Two folding blades make up each propeller of a drone. We need the lower half of the hub that holds them; a flat cap closes it from above. Heights are from the motor's face.

- Motor face: 18 mm across, two M3 threads 12 apart. Its 4 mm shaft stands 6 mm proud, with a 7 x 0.6 clip lying on the face.
- Blades: roots 16 wide, 4.5 thick, rounded about their eyes. They hinge on 4 mm shoulder screws 20 mm either side of the axis, square to the line of the M3 screws.
- Under each root goes a wave washer, 8.2 bore x 14, which needs a 0.6 mm gap and must stay centred. Above it goes a 0.5 mm slip washer, then the cap.
- Each blade folds at least 90° both ways.
- 24 N thrust at 5,250 rpm; each blade weighs 14 g, its centre of mass about 100 mm out.
- Make 300 yearly.

The blades' pull sets the load: 0.014 kg x 0.1 m x (550 rad/s)² is about 420 N each, shared between this part and the cap. The shares aren't equal: each blade's lift, 12 N some 130 mm beyond its screw, makes 1.6 N m, and over the 8 mm or so from arm to cap that shifts about 200 N from the cap to this part. So count the whole pull here. On a 4 mm screw in a 2.4 mm arm, 420 N presses with 44 MPa, still little for the alloy. That suits a thin milled piece in 7075-T6, anodised.

The height of the central boss does the precise work. It stands 5.6 mm above the arms: 0.6 for the wave washer, 4.5 for the root and 0.5 for the slip washer. The cap seats on the boss, so tightening the screws can't pinch the blades. Boss, outline and holes are milled from one side, which keeps them true to each other.

The boss is 18 mm across like the motor's face, and the rounded roots swing about 122° before they meet it. A spigot 8 mm across and 0.3 high centres each wave washer. Underneath, a recess 7.6 mm across and 1.2 deep clears the shaft's clip, and a 4.02 mm bore centres the hub on the shaft.

The model, in FreeCAD:

```python
"""Yoke."""

import FreeCAD as App
import Part
from FreeCAD import Vector

SHOULDER_HOLE = 4.02
BOARD_HOLE = 3.2
PROP_SEAT_D = 18
PROP_SCREWS = 12
CLIP_RECESS = (7.6, 1.2)
BLADE_BOLT_R = 20
BLADE_ROOT_W = 16
BLADE_ROOT_T = 4.5
SLIP_WASHER = (12, 4.2, 0.5)
WAVE_GAP = 0.6
WAVE_SPIGOT = (8, 0.3)  # on the yoke; it centres the wave washer
BLADE_GAP = WAVE_GAP + BLADE_ROOT_T + SLIP_WASHER[2]
YOKE_T = 2.4


def yoke_plate():
    x, r = BLADE_BOLT_R, (BLADE_ROOT_W - 2) / 2
    slot = Part.Wire([
        Part.LineSegment(Vector(-x, -r, 0), Vector(x, -r, 0)).toShape(),
        Part.Arc(Vector(x, -r, 0), Vector(x + r, 0, 0), Vector(x, r, 0)).toShape(),
        Part.LineSegment(Vector(x, r, 0), Vector(-x, r, 0)).toShape(),
        Part.Arc(Vector(-x, r, 0), Vector(-x - r, 0, 0), Vector(-x, -r, 0)).toShape(),
    ])
    plate = Part.Face(slot).extrude(Vector(0, 0, YOKE_T))
    plate = plate.fuse(Part.makeCylinder(PROP_SEAT_D / 2 + 1, YOKE_T)).removeSplitter()
    corners = [
        e for e in plate.Edges
        if e.BoundBox.ZLength > YOKE_T / 2 and abs(e.CenterOfMass.x) < BLADE_BOLT_R / 2
    ]
    return plate.makeFillet(5, corners)


height = YOKE_T + BLADE_GAP
bolts = [Vector(-BLADE_BOLT_R, 0, 0), Vector(BLADE_BOLT_R, 0, 0)]
screws = [Vector(0, -PROP_SCREWS / 2, 0), Vector(0, PROP_SCREWS / 2, 0)]

bosses = [Part.makeCylinder(WAVE_SPIGOT[0] / 2, YOKE_T + WAVE_SPIGOT[1], p) for p in bolts]
bosses.append(Part.makeCylinder(PROP_SEAT_D / 2, height))
yoke = yoke_plate().multiFuse(bosses).removeSplitter()

holes = [Part.makeCylinder(SHOULDER_HOLE / 2, height, p) for p in bolts + [Vector(0, 0, 0)]]
holes.append(Part.makeCylinder(CLIP_RECESS[0] / 2, CLIP_RECESS[1]))
holes += [Part.makeCylinder(BOARD_HOLE / 2, height, p) for p in screws]
for hole in holes:
    yoke = yoke.cut(hole)

result = yoke.removeSplitter()
Part.show(result)
```
